On each side of a one-tonne pallet robot, a suspension rocker swings on a pin that sticks out sideways under a frame rail. A plate on the rail's outer wall holds the pin near the rocker. You design the support for its inner end.

Take the pin's axis as datum. The rail is a steel tube 60 wide and 40 high with 6 mm corner radii; its underside is 17 mm above the axis. Your part goes on its inner wall. The pin ends in a 22 mm spigot, 5.5 mm long with a 1 mm chamfer at its tip, behind a 30 mm shoulder, which is drawn up against your part by a 40 mm washer on the far side.

Fully laden, the pin presses down on this support with up to 5.3 kN. The two supports must end up in line. The robot works indoors. We need 300 a year.

The pin hangs below the rail, so the support is a flat plate that laps the rail's wall and reaches down past the axis. It is laser-cut from 6 mm S355 and welded on.

It is 70 wide and 79 high. The top stops 51 mm above the axis, where the tube's corner begins to round, so 28 mm lies against flat wall for the weld. The plate ends 28 mm below the axis, which gives the 40 mm washer a full seat and leaves 17 mm of steel under the finished hole. The lower corners are rounded to 20 mm.

Stress is low: 5.3 kN on the spigot's 22 x 4.5 mm of contact is 54 MPa in the hole, and the 48 x 6 mm beside it carries 18 MPa. Alignment matters more. Welding would pull a finished hole out of line, so the plate is lasered with an 18 mm hole, which is bored and reamed to 22 mm afterwards, together with the outer support, and kept free of paint. A hole lasered at the full 22 mm would leave nothing to cut true; this one leaves 2 mm of steel all round.

The part in CadQuery (millimetres):

```python
"""Pivot lug. On the rail's inside; the pin's shoulder is drawn against it."""

import cadquery as cq

STOUT = 6
THICK = 8
FRAME_TOP = 235
RAIL_W = 60
RAIL_R = 6
CASTER_H = 140
PIVOT_Z = CASTER_H + THICK + RAIL_W / 2
PIN_END = 22
REAM_STOCK = 2  # left all round the lasered hole, which is bored and reamed to PIN_END after welding
HANGER_LOW, HANGER_TOP, PIVOT_LUG_W = 150, FRAME_TOP - RAIL_R, 70

lug = (
    cq.Workplane("XY", origin=(0, HANGER_LOW - PIVOT_Z, 0))
    .box(PIVOT_LUG_W, HANGER_TOP - HANGER_LOW, STOUT, centered=(True, False, False))
    .edges("|Z and <Y")
    .fillet(20)
    .faces(">Z")
    .workplane(origin=(0, 0, 0))
    .hole(PIN_END - 2 * REAM_STOCK)
)

result = lug
```
